An open toothed belt drives a carriage. One end is held in a fixed clamp; this part holds the other end and tightens the belt. Three go into each machine, 1,200 a year.

Heights are from the carriage's face, and sideways distances from the belt's line.

- Belt: HTD, 3 mm pitch, 15 mm wide, its back 1.5 mm thick. It stands on edge between heights 3 and 18 mm.
- Pull: up to 210 N from the motor.
- The fixed clamp's end face has two M3 threads, 4.8 mm to each side of the belt and 10.5 mm up.
- At least one tooth of take-up, set with hand tools.
- A wall stands 8.5 mm away on the belt's back side, and the middle of the belt's other run passes 19.8 mm away on the toothed side.
- It must not drag on the carriage's face.

The teeth should carry the pull, not friction. The belt drops edgewise into a 1.5 mm slit, 15 mm deep, and seven 2 mm drilled grooves at 3 mm pitch take its teeth. At 210 N each tooth holds 30 N. Drilled grooves need no special cutter.

The block is milled from aluminium, 22 × 16 × 17.5 mm. It reaches 8 mm to each side of the belt, 0.5 mm short of the wall, and its underside hangs 0.5 mm above the carriage's face.

Two 3.2 mm holes run its whole length beside the belt, for M3 screws that draw it toward the clamp with 105 N each. They lie level with the belt's middle, so the pull doesn't tip the block. Between the hole on the toothed side and the grooves, 1.2 mm of metal remains.

CAD program (CadQuery, mm):

```python
"""Belt tensioner. Takes the belt's other end. Two screws draw it toward the clamp, and their nuts lock them. The nuts take 2.4 of the 6 mm between the two blocks, which leaves 3.6 mm or one tooth of take-up."""

import math
import cadquery as cq

BOTH = (-1, 1)
DRILL_POINT = 140
TOOTH = 3
BELT_WIDTH = 15
BELT_BACK = 1.5
CLAMP_LENGTH = 22
CLAMP_HEIGHT = 18
DRAW_SCREWS = [(j * 4.8, CLAMP_HEIGHT - BELT_WIDTH / 2) for j in BOTH]


def point_depth(d):
    return d / 2 / math.tan(math.radians(DRILL_POINT / 2))


def drill(d, depth):
    """A pointed drill that goes down from the origin."""
    return (
        cq.Workplane("XZ")
        .polyline([(0, 0), (d / 2, 0), (d / 2, -depth), (0, -depth - point_depth(d))])
        .close()
        .revolve(360, (0, 0), (0, 1))
    )


def belt_grip(bottom, side):
    """One end of the belt lies along x in the slit, its teeth in the seven drilled grooves."""
    top = CLAMP_HEIGHT
    grip = (
        cq.Workplane("XY", origin=(0, (side - 8) / 2, bottom))
        .rect(CLAMP_LENGTH, side + 8)
        .extrude(top - bottom)
        .edges("|Z")
        .fillet(1)
    )
    groove = drill(2, BELT_WIDTH)
    for i in range(-3, 4):
        grip = grip.cut(groove.translate((i * TOOTH, 1, top)))
    slit = cq.Workplane("XY", origin=(0, 0, top - BELT_WIDTH)).box(
        CLAMP_LENGTH, BELT_BACK, BELT_WIDTH, centered=(True, True, False)
    )
    return grip.cut(slit)


screw_holes = (
    cq.Workplane("YZ")
    .pushPoints(DRAW_SCREWS)
    .circle(3.2 / 2)
    .extrude(CLAMP_LENGTH / 2, both=True)
)

result = belt_grip(0.5, 8).cut(screw_holes)
```
